A hose and a signal lead follow a robot's vertical ram in a small energy chain, whose moving end must be towed by the ram.

Sizes are from the ram's centre line and lower end:
- A plate 20 mm thick is fixed under the ram. Its side, 35 mm to the right and flush with the ram's, has M5 threads 28 mm in front and behind, 10 mm below the ram's end.
- The chain's end is 40 mm wide and centred 102 mm to the right. Its mounting face looks to the rear, 77 mm behind the centre line. Its M4 holes are 3 and 17 mm above the ram's end.
- Nothing may rise more than 60 mm above the ram's end, or hang below the plate.
- Chain load: 30 N, up or down.
- Yearly number: 12.

The chain's face is square to the plate's side, so the arm is an L seen from above. It is cut from 4 mm 304 and bent once, with a 4 mm inner radius.

One leaf lies along the plate's side on two M5 screws, 56 mm apart, and runs on to the rear. The other turns outward behind the chain and ends level with its far edge, 122 mm from the centre line.

The strip is 45 mm wide. Its lower edge is flush with the plate's underside, so nothing hangs below. Its upper edge is 25 mm above the ram's end, which leaves 8 mm over the higher chain screw and stays well inside the 60 mm limit.

The chain pulls up and down, along the strip's 45 mm width. The sheet is stiffest that way, and 30 N is a light load for it.

CAD program (FreeCAD, mm):

```python
"""Z chain arm."""

import FreeCAD as App
import Part
from FreeCAD import Vector

X, Y, Z = Vector(1, 0, 0), Vector(0, 1, 0), Vector(0, 0, 1)
BOTH = (-1, 1)


def grid(first, second):
    return [(a, b) for a in first for b in second]


def mirrored(*values):
    return sorted({side * v for v in values for side in BOTH})


CLEARANCE = {3: 3.4, 4: 4.5, 5: 5.5, 6: 6.6, 8: 9.0}
GUIDES = {20: (20, 15.5, 42, 28, 69, 32, 5), 15: (15, 12.5, 34, 24, 57, 26, 4)}
PLATE_T = 15
PLATE_FRONT = GUIDES[20][3]
PLATE_BACK = PLATE_FRONT + PLATE_T
RAM_W = 70
RAM_D = 50
RAM_Y = PLATE_BACK + GUIDES[15][3] + RAM_D / 2
GUIDE_X = 102
TOOL_T = 20
Z_ARM_SCREW_Y, ARM_T, ARM_R = 28, 4, 4
SHEET_T = 2
CHAIN_H = 24
CHAIN_SCREWS = (8, 22)
Z_CHAIN_R = 48
CHAIN_LIFT = 2
CHAIN_RISE = CHAIN_LIFT + CHAIN_H / 2  # from the sheet that a run is bolted to, to its cables
Z_CHAIN_LOOP = 2 * (Z_CHAIN_R + CHAIN_RISE)
Z_CHAIN_W = 40
Z_CHAIN_END = 25


def rod(d, points, way, length):
    return [Part.makeCylinder(d / 2, length, p, way) for p in points]


def folded(line, thickness, radius, z, width):
    """Sheet bent square along its middle line."""
    points = [Vector(px, py, z) for px, py in line]
    ways = [(b - a).normalize() for a, b in zip(points, points[1:])]
    lefts = [Z.cross(way) * (thickness / 2) for way in ways]
    shifts = [lefts[0], *(a + b for a, b in zip(lefts, lefts[1:])), lefts[-1]]
    outline = [p - s for p, s in zip(points, shifts)] + [p + s for p, s in zip(points, shifts)][::-1]
    sheet = Part.Face(Part.makePolygon(outline + outline[:1])).extrude(Z * width)
    for k in range(1, len(points) - 1):
        inward = shifts[k] * ways[k - 1].cross(ways[k]).z
        for spot, r in ((points[k] + inward, radius), (points[k] - inward, radius + thickness)):
            middle = spot + Z * (width / 2)
            corner = min(sheet.Edges, key=lambda e: e.CenterOfMass.distanceToPoint(middle))
            sheet = sheet.makeFillet(r, [corner])
    return sheet


def at_x(x, points):
    return [Vector(x, y, z) for y, z in points]


Z_ARM_Y = PLATE_BACK + SHEET_T + Z_CHAIN_LOOP - RAM_Y

x, y = (RAM_W + ARM_T) / 2, Z_ARM_Y + ARM_T / 2
arm = folded([(x, -37), (x, y), (GUIDE_X + Z_CHAIN_W / 2, y)], ARM_T, ARM_R, -TOOL_T, TOOL_T + Z_CHAIN_END)
arm = arm.cut(rod(CLEARANCE[5], at_x(RAM_W / 2, grid(mirrored(Z_ARM_SCREW_Y), [-TOOL_T / 2])), X, ARM_T))
arm = arm.cut(rod(CLEARANCE[4], [Vector(GUIDE_X, Z_ARM_Y, Z_CHAIN_END - z) for z in CHAIN_SCREWS], Y, ARM_T))

result = arm
Part.show(result)
```
